The 3 mm steel top of a mower deck bounces under its 15 kg engine, which runs at 53 Hz, and needs stiffening across its width just ahead of the engine. The deck's side skirts stand 554 mm apart inside, and they meet the top in bends of 3 mm inside radius. Two lengthwise ribs, 40 mm high, butt against this part from behind, 105 mm either side of the middle. The blade's highest point sweeps 78 mm below the underside of the top. Wet grass and stones are thrown at it. One deck needs one, so 1,000 a year.

Stiffness for little mass comes from height, so this is a flat strip of 3 mm S235 standing on edge, laser-cut and welded under the deck. It is 40 mm high, to match the lengthwise ribs that end on it, and stays 38 mm above the blade.

By itself it has 3 x 40³/12 = 16,000 mm⁴, about 70 times a 100 mm wide strip of the deck's sheet. It runs the full 554 mm from skirt to skirt, so its ends are held by the skirts and not by the thin top. The two upper corners are cut off at 5 mm to clear the deck's bends. The cut edges are broken 0.3 mm, which helps the paint hold where grass scours it.

The part in OpenSCAD (millimetres):

```openscad
// Deck cross rib. From skirt to skirt ahead of the engine's flange; y = 0 under the deck's top.

$fn = 96;

EDGE_BREAK = 0.3;  // on both faces: the strip is too large to tumble, so it is brushed before welding
DECK_T = 3;
DECK_Y = 280;
RIB_H = 40;
RIB_RELIEF = 5;

brushed = true;

half = [[DECK_Y - DECK_T, -RIB_H], [DECK_Y - DECK_T, -RIB_RELIEF], [DECK_Y - DECK_T - RIB_RELIEF, 0]];

module outline() {
    polygon(concat(half, [for (i = [len(half) - 1 : -1 : 0]) [-half[i][0], half[i][1]]]));
}

// A convex sheet, centred on z = 0, with the edges of both its faces chamfered.
module sheet(t, edge_break) {
    hull() {
        linear_extrude(height = t - 2 * edge_break, center = true)
            children();
        linear_extrude(height = t, center = true)
            offset(delta = -edge_break)
                children();
    }
}

sheet(DECK_T, brushed ? EDGE_BREAK : 0)
    outline();
```
